A servo motor drives a robot's wrist through this first gear. Distances are in mm from the end of the motor's shaft, outward positive.

- Hollow shaft, 36 outside: bore 22, 33 deep, with an M8 thread beyond it. From 14.5 deep inward, the bore has two flats 17.1 apart.
- Mating wheel: module 2, 72 teeth, 20°, from 40 to 60, on a shaft 90 away.
- Motor and pinion go in together through a 54 hole.
- Torque 11.5 N m rated, 28 N m at peak, both ways; up to 2,500 rpm, in oil.
- Fitting must put no axial force through the motor's bearings.
- The joint must have no play.
- 1,500 a year.

A centre distance of 90 mm with 72 teeth of module 2 leaves 18 teeth for the pinion. It is 40 mm over the tips and passes the 54 mm hole. The teeth run from 38 to 61 mm, slightly past the wheel on both sides. At peak they carry 28 / 0.018 = 1,560 N, about 125 MPa at the root.

The stem solves the fitting problem. Its tip is 21 mm across with flats at 17 mm, so it slides in by hand and finds the shaft's flats. Behind it, a land 11 mm long is 22.03 mm, 0.03 tight. A long M8 screw through the 9 mm bore draws this land home. The force runs between screw and shaft end, not through the bearings, and the tight land removes play.

A 30 mm neck rests on the shaft's end and carries the teeth out to the wheel. The piece is turned and hobbed in 16MnCr5, then case-hardened for tooth wear; the stem is ground for its fit.

The part in CadQuery (millimetres):

```python
"""Axis 5 pinion. z points outward, and the end of the motor's shaft lies at z = 4."""

import math
import cadquery as cq

CLEARANCE = {4: 4.5, 5: 5.5, 6: 6.6, 8: 9, 10: 11, 12: 13.5, 16: 17.5}


def polar(radius, angle):
    return radius * math.cos(math.radians(angle)), radius * math.sin(math.radians(angle))


SHAFT_END = 4
STEM_DEPTH = 32
STEM_FLATS = 20
STEM_LAND = SHAFT_END - STEM_DEPTH + STEM_FLATS
stem, flats, oversize = 22, 17, 0.03
stem_screw = 8
module, teeth, z0, z1 = 2, 18, 42, 65
backlash = 0.04  # its teeth are thin by that share of the module
edge = 0.4

tip = module * (teeth + 2)
neck = math.floor(tip - 4.5 * module - 0.2)
bore = CLEARANCE[stem_screw]
stem_end = SHAFT_END - STEM_DEPTH


def flank_angle(radius):
    roll = math.acos(min(base / radius, 1))
    return math.degrees((math.pi / 2 + backlash) / teeth - math.tan(pressure) + pressure + math.tan(roll) - roll)


def tooth_gaps():
    """Involute gaps, 20 degrees; a tooth stands on +x."""
    radii = [base + (top - base) * share for share in (0, 0.1, 0.3, 0.6, 1)]
    gaps = cq.Workplane("XY", origin=(0, 0, z0)).circle(top + module)
    for k in range(teeth):
        middle = 360 * (k + 0.5) / teeth
        inward = [polar(radius, middle - flank_angle(radius)) for radius in reversed(radii)]
        outward = [polar(radius, middle + flank_angle(radius)) for radius in radii]
        gaps = gaps.lineTo(*inward[0]) if k else gaps.moveTo(*inward[0])
        gaps = (
            gaps.spline(inward[1:], includeCurrent=True)
            .lineTo(*polar(root, middle - flank_angle(root)))
            .lineTo(*polar(root, middle + flank_angle(root)))
            .lineTo(*outward[0])
            .spline(outward[1:], includeCurrent=True)
        )
    return gaps.close().extrude(z1 - z0)


pressure = math.radians(20)
base = module * teeth / 2 * math.cos(pressure)
root = tip / 2 - 2.25 * module
top = tip / 2 + 0.05 * module

profile = [
    (bore / 2, stem_end),
    ((stem - 1) / 2 - edge, stem_end),
    ((stem - 1) / 2, stem_end + edge),
    ((stem - 1) / 2, STEM_LAND),
    ((stem + oversize) / 2, STEM_LAND + 1),  # a cone leads from one to the other
    ((stem + oversize) / 2, SHAFT_END),
    (neck / 2 - edge, SHAFT_END),
    (neck / 2, SHAFT_END + edge),
    (neck / 2, z0),
    (tip / 2 - edge, z0),
    (tip / 2, z0 + edge),
    (tip / 2, z1 - edge),
    (tip / 2 - edge, z1),
    (bore / 2, z1),
]
part = cq.Workplane("XZ").polyline(profile).close().revolve(360, (0, 0), (0, 1))
part = part.cut(tooth_gaps())

# driving flats
part = part.cut(
    cq.Workplane("XY", origin=(0, 0, stem_end))
    .pushPoints([(0, -(flats + 10) / 2), (0, (flats + 10) / 2)])
    .box(30, 10, 2 * STEM_FLATS)
)

result = part
```
